- The upper part of a toy drone's plug-in battery. It holds the cell and charger board, and goes into the belly from below.
- Datum: centre of the module's underside, x aft, y right, z up, in mm. The floor is at z = -10.6.
- Bay: 45.7 x 20.2 at its roof, z = 10.7, widening downward by 0.6° a side.
- Four ledges that can carry it: tops at z = 0, from x = ±22.95 outward, 1.2 deep, 3.2 wide, at y = ±6.7.
- Cell: 30 x 17 x 7.5, plus a 2 x 15 x 3.5 guard in front. Leave a tenth of its thickness for swelling.
- Charger board: 17.4 x 8.2 x 0.8, upright across the front, rear face at x = -15.3.
- Its 3 x 4.8 keyed socket leaves through the roof at (-17.6, 5).
- An ABS lid, 1.05 thick, closes the underside for good.
- One-handed release under 10 N; hold 35 N in a crash.
- Tools must open straight, without slides. 100,000 a year.

I make a tub that opens downward, with the latches moulded on. ABS springs well enough and welds to a lid of its own kind. Walls are 1.05 to 1.15 mm, but thin to about 0.9 mm at the roof's bevel and low on the end walls, where the slots' draft cuts into them. The hollow leaves 8.4 mm of height for the 7.5 mm cell.

A leaf 16 mm wide and 1.1 mm thick hangs from the roof at each end, with a barb at each lower corner. The barbs overlap their ledges by 0.75 mm. A rigid-root sum gives about 6 N at the tab to free them; the roof bends too, so about 4 N is likely. In a crash, each leaf takes 17.5 N, 1.1 mm off its middle: 17.5 × 1.1 / 3.2 = 6 MPa of bending. The roof over the slot, 1.05 mm thick and 2.3 mm from the load, bends more: 17.5 × 2.3 / 2.9 = 14 MPa, about a third of ABS's yield strength.

The slot behind each leaf ends in a full radius, where bending is greatest. A tongue on the end wall stops the leaf before it is overbent. Lipped tabs reach 6.3 mm below the underside, for fingertips.

Ribs on the side walls slot the charger board and stop the cell, while its narrower guard passes between them. The roof's port has two cut corners, like the socket. The roof's edges are bevelled to find the bay.

CAD program (CadQuery, mm):

```python
"""Battery case. A tub that opens downward."""

import math
import cadquery as cq

WALL = 1.05
SLOPE = math.tan(math.radians(1))  # draft
BOARD_T = 0.8
PACK_X = -3.25
PACK_L = 41
PACK_W = 19.8
PACK_H = 10.5
PACK_LEAD_IN = 0.8
CELL = (30, 17, 7.5)
LATCH_W, LATCH_T, LATCH_GAP, LATCH_Z, LATCH_CATCH, BARB_W = 16, 1.1, 1.2, 0.1, 0.75, 2.6
TAB_W, TAB_FOOT, TAB_LIP, STOP_W, STOP_Z = 8.4, -6.3, 2.4, 10, -0.8
WELD_W, WELD_RIDGE = 0.5, 0.3
CHARGER_X = -15.3
PLUG = (3, 4.8)
PLUG_Y = 5
END_PLAY = 0.15
PACK_LEAN = 0.6 * SLOPE  # draft of the module and its bay
LATCH_OUT = PACK_L / 2 - PACK_LEAN * PACK_H + LATCH_GAP + LATCH_T  # outer face of a latch at its root
CELL_X = PACK_L / 2 - WALL - 0.7 - CELL[0] / 2
PLUG_X = PACK_X + CHARGER_X - BOARD_T - PLUG[0] / 2


def both(half):
    """A whole outline, anticlockwise, from its +y half."""
    return [*[(x, -y) for x, y in half if y], *half[::-1]]


def inset(points, depth):
    """An anticlockwise outline moved inward, by one depth or by one for each edge."""
    depths = depth if isinstance(depth, list) else [depth] * len(points)
    lines = []
    for (ax, ay), (bx, by), d in zip(points, points[1:] + points[:1], depths):
        nx, ny, _ = cq.Vector(ay - by, bx - ax, 0).normalized().toTuple()
        lines.append((nx, ny, nx * ax + ny * ay + d))
    return [((c * e - b * f) / (a * e - b * d), (a * f - c * d) / (a * e - b * d)) for (a, b, c), (d, e, f) in zip(lines[-1:] + lines[:-1], lines)]


def oblong(x0, x1, half):
    return both([(x0, half), (x1, half)])


def rounded(points, radius, z):
    """The edges of an outline at height z, in order, its corners rounded."""
    corners, arcs = [cq.Vector(x, y, z) for x, y in points], []
    if not radius:
        return [cq.Edge.makeLine(a, b) for a, b in zip(corners, corners[1:] + corners[:1])]
    for before, corner, after in zip(corners[-1:] + corners[:-1], corners, corners[1:] + corners[:1]):
        into, onward = (corner - before).normalized(), (after - corner).normalized()
        reach = radius * math.tan(into.getAngle(onward) / 2)
        arcs.append(cq.Edge.makeTangentArc(corner - into * reach, into, corner + onward * reach))
    return [edge for arc, following in zip(arcs, arcs[1:] + arcs[:1]) for edge in (arc, cq.Edge.makeLine(arc.endPoint(), following.startPoint()))]


def stack(points, levels, radius=0):
    """A solid through an outline at several levels (z, inset), with flat sides and rounded corners."""
    rings = [rounded(inset(points, depth), radius, z) for z, depth in levels]
    faces = [cq.Face.makeFromWires(cq.Wire.assembleEdges(ring)) for ring in (rings[0], rings[-1])]
    for ring, following in zip(rings, rings[1:]):
        for a, b in zip(ring, following):
            if a.geomType() == "LINE":
                outline = [a.startPoint(), a.endPoint(), b.endPoint(), b.startPoint()]
                faces.append(cq.Face.makeFromWires(cq.Wire.makePolygon(outline, close=True)))
            else:
                faces.append(cq.Face.makeRuledSurface(a, b))
    return cq.Workplane(obj=cq.Solid.makeSolid(cq.Shell.makeShell(faces)))


def drafted(points, wide_z, narrow_z, radius=0):
    """An outline drawn from wide_z to narrow_z with draft."""
    return stack(points, [(wide_z, 0), (narrow_z, SLOPE * abs(narrow_z - wide_z))], radius)


def slab(profile, half):
    """A side view (x, z) drawn out to both sides."""
    return cq.Workplane("XZ", origin=(0, half, 0)).polyline(profile).close().extrude(2 * half)


def pack_outline():
    return oblong(-PACK_L / 2, PACK_L / 2, PACK_W / 2)


def pack_hollow():
    """The room in the case, open downward: it leaves a tenth of the cell's thickness free for swelling. Ribs on each side slot the charge board and stop the cell."""
    roof, rib_t = PACK_H - WALL, 0.9
    room = stack(pack_outline(), [(STOP_Z - 1, [WALL - PACK_LEAN * (WALL + 1 - STOP_Z) + more for more in (0, 0.1, 0, 0.1)]), (roof, [WALL + PACK_LEAN * (roof - WALL) + more for more in (0, 0.1, 0, 0.1)])], 0.4)
    ribs = (CHARGER_X - BOARD_T - 0.05 - rib_t / 2 - 0.1, CHARGER_X + 0.05 + rib_t / 2 + 0.1, CELL_X - CELL[0] / 2 - rib_t / 2 - 0.4)
    rib = stack(oblong(-rib_t / 2, rib_t / 2, 2), [(WALL + 0.3, 0.25), (WALL + 0.9, 0), (roof + 0.1, -0.09)])
    for x in ribs:
        for s in (-1, 1):
            room = room.cut(rib.translate((x, s * PACK_W / 2, 0)))
    return room


def latch_gap():
    """The slot behind a latch; it ends in a full radius at the latch's root."""
    root, middle, low = PACK_H - WALL - LATCH_GAP / 2, LATCH_OUT - LATCH_T - LATCH_GAP / 2, TAB_FOOT - 1
    half = LATCH_GAP / 2 + PACK_LEAN * (root - low)
    width = LATCH_W + 0.4
    return (
        cq.Workplane("XZ", origin=(0, width / 2, 0))
        .moveTo(middle - LATCH_GAP / 2, root)
        .lineTo(middle - half, low)
        .lineTo(middle + half, low)
        .lineTo(middle + LATCH_GAP / 2, root)
        .threePointArc((middle, PACK_H - WALL), (middle - LATCH_GAP / 2, root))
        .close()
        .extrude(width)
    )


def latch():
    """A wide leaf that hangs from the case's top, with a barb at each corner and a stepped tab that ends in a lip for the fingertip.
    It lets go at 4 N, and meets the tongue of the end wall 0.5 further on, at a strain of about 1.6%."""
    face = lambda z, out=0: (LATCH_OUT + PACK_LEAN * (PACK_H - z) + out, z)
    barb, back = END_PLAY + LATCH_CATCH, -LATCH_T - 0.3
    leaf = (
        slab([(PACK_L / 2 - WALL, PACK_H), (PACK_L / 2 - WALL, PACK_H - WALL - 1), face(PACK_H - WALL - 1, back), face(LATCH_Z, back), face(LATCH_Z), face(PACK_H)], LATCH_W)
        .edges(cq.selectors.NearestToPointSelector((LATCH_OUT, 0, PACK_H)))
        .fillet(LATCH_T + LATCH_GAP / 2)
    )
    corner = slab([face(LATCH_Z, -0.3), face(LATCH_Z, barb), face(LATCH_Z + 0.4, barb), face(LATCH_Z + 2.6), face(LATCH_Z + 2.6, -0.3)], BARB_W / 2 + 0.2)
    for y in ((LATCH_W - BARB_W) / 2 + 0.2, (BARB_W - LATCH_W) / 2 - 0.2):
        leaf = leaf.union(corner.translate((0, y, 0)))
    leaf = leaf.intersect(drafted(oblong(10, 30, LATCH_W / 2), LATCH_Z - 0.1, PACK_H + 0.1))
    steps = [face(z, out) for z, out in ((TAB_FOOT + 1, TAB_LIP), (TAB_FOOT + 1.2, 1.5), (-3.9, 1.5), (-3.7, 1.1), (-2.6, 1.1), (-2.4, 0.7), (STOP_Z, 0.7), (LATCH_Z + 0.7, 0))]
    tab = slab([face(LATCH_Z + 0.7, back), face(STOP_Z - 0.2, back), face(STOP_Z - 0.2, -LATCH_T), face(TAB_FOOT, 0.2), face(TAB_FOOT, TAB_LIP), *steps], TAB_W)
    return leaf.union(tab.intersect(drafted(oblong(10, 30, TAB_W / 2), LATCH_Z + 1, TAB_FOOT - 0.1)))


def weld_ridges(melted):
    """A ridge along each side of the lid directs the horn's energy; melted, it fills a rebate of half its height in the case's rim."""
    half, y = WELD_W / 2, PACK_W / 2 - WALL + WELD_W / 2 - 0.05
    profile = [(-half, 0), (half, 0), *([(half, WELD_RIDGE / 2), (-half, WELD_RIDGE / 2)] if melted else [(0, WELD_RIDGE)])]
    ridge = cq.Workplane("YZ", origin=(1.5 - PACK_L / 2, y, WALL)).polyline(profile).close().extrude(PACK_L - 3)
    return ridge.union(ridge.translate((0, -2 * y, 0)))


def keyed(play, z0, z1):
    """The section of the battery socket, 2.0 mm pitch: two cut corners let it in one way only."""
    x, y = PLUG[0] / 2, PLUG[1] / 2
    return stack(both([(-x, y), (x - 0.8, y), (x, y - 0.8)]), [(z0, -play), (z1, -play)])


shoulder = PACK_H - PACK_LEAD_IN
case = stack(pack_outline(), [(WALL, 0), (shoulder, PACK_LEAN * (shoulder - WALL)), (PACK_H, PACK_LEAD_IN + PACK_LEAN * PACK_H)], 1.3)
case = case.union(stack(oblong(-PACK_L / 2, PACK_L / 2, STOP_W / 2), [(STOP_Z, 0.05), (WALL, 0)]))
for angle in (0, 180):
    case = case.union(latch().rotate((0, 0, 0), (0, 0, 1), angle))
for angle in (0, 180):
    case = case.cut(latch_gap().rotate((0, 0, 0), (0, 0, 1), angle))

result = (
    case.cut(pack_hollow())
    .cut(keyed(0.1, PACK_H - WALL - 0.1, PACK_H + 0.1).translate((PLUG_X - PACK_X, PLUG_Y, 0)))
    .cut(weld_ridges(melted=True))
)
```
